- Holds a linear bush and a rod seal at the end of a small air cylinder, and closes the cylinder there.
- Datum: the shoulder at the bottom of its seat, on the pressure side. The seat is 13 mm in diameter, and the bore beyond the shoulder 12.4 mm; a bore circlip's inner face stands 24.7 mm from the shoulder.
- A 6 mm ground rod runs through on the axis.
- Ball bush: 10 mm outside, 19 mm long. It carries up to about 95 N sideways and may add no more than 0.01 mm of play in the seat.
- Rod seal: polyurethane U-cup 6 × 9 × 2.2 mm, lips toward the pressure. It must not push on the bush.
- O-ring 11 × 1 mm against the seat.
- 7 bar, dry air.
- Needed: 1,600 a year.

At 1,600 a year this should come off the lathe finished, so it is free-cutting brass with no coating. It fills the seat: 24.7 mm long and 12.99 mm across, which leaves the allowed 0.01 mm.

From the outer end a 9.99 mm bore, 19 mm deep, takes the bush as a light press fit, with 1.5 mm of brass round it. At the inner end a 9 mm groove, 2.5 mm wide, holds the seal. Its rim on the pressure side is only 8 mm in bore and has a 30° lead, so the seal snaps in heel first.

Between seal and bush stands a 1.7 mm wall with a 6.4 mm hole, clear of the rod. It takes the air's push on the seal, π/4 × (9² − 6²) × 0.7 = 25 N, and keeps it off the bush. The O-ring's groove is centred 2 mm from the inner end, with an 11.4 mm floor that gives 20% squeeze; 1.2 mm remains between it and the seal's groove.

The part in CadQuery (millimetres):

```python
"""Rod guide. A wall between seal and bush takes the air's thrust."""

import math
import cadquery as cq

EDGE = 0.3  # lead-in of the bush's bore
RING_SLOT = 1.1  # DIN 472 groove width
BORE_LEAD = 30  # degrees, of the cone that eases the rod seal into its rim
SEAT, SEAT_L = 13, 27  # seat of a rod guide
SEAT_LAND = 1.2
SMALL_SLOT = 1.5
SMALL_DEPTH = 0.8
SNUG = 0.01  # play of a rod guide in its seat and of a ball bush on its rod, and the bush's interference in the guide
GUIDE_L, GUIDE_BORE, GUIDE_RING_AT = SEAT_L - SEAT_LAND - RING_SLOT, 6.4, 2
BUSH_D, BUSH_L = 10, 19  # slim linear ball bush
LIP_D = 9
LIP_ROOM = 2.5
LIP_RIM, LIP_RIM_L = 8, 1.5  # the low rim on the pressure side, over which the seal snaps in heel first


def seal_lead_length(d, mouth):
    return (mouth - d) / 2 / math.tan(math.radians(BORE_LEAD))


def seal_lead(d, mouth):
    """Eases a seal into a bore of diameter d."""
    return cq.Workplane(obj=cq.Solid.makeCone(mouth / 2, d / 2, seal_lead_length(d, mouth)))


def ring_groove(z, width, inner, outer):
    """A turned groove about Z, between two diameters, with its middle at z."""
    return (
        cq.Workplane("XY", origin=(0, 0, z - width / 2))
        .circle(outer / 2)
        .circle(inner / 2)
        .extrude(width)
    )


guide = (
    cq.Workplane("XY")
    .circle((SEAT - SNUG) / 2)
    .extrude(GUIDE_L)
    .edges("%CIRCLE")
    .chamfer(0.2)
    .faces(">Z")
    .workplane(origin=(0, 0, GUIDE_L))
    .hole(GUIDE_BORE)
    .faces(">Z")
    .workplane(origin=(0, 0, GUIDE_L))
    .hole(BUSH_D - SNUG, BUSH_L)
    .faces(">Z")
    .edges(cq.selectors.RadiusNthSelector(0))
    .chamfer(EDGE)
)

guide = (
    guide.cut(cq.Workplane("XY").circle(LIP_RIM / 2).extrude(LIP_RIM_L + LIP_ROOM))
    .cut(seal_lead(LIP_RIM, LIP_D))
    .cut(ring_groove(LIP_RIM_L + LIP_ROOM / 2, LIP_ROOM, GUIDE_BORE, LIP_D))
    .cut(ring_groove(GUIDE_RING_AT, SMALL_SLOT, SEAT - 2 * SMALL_DEPTH, SEAT))
)

result = guide
```
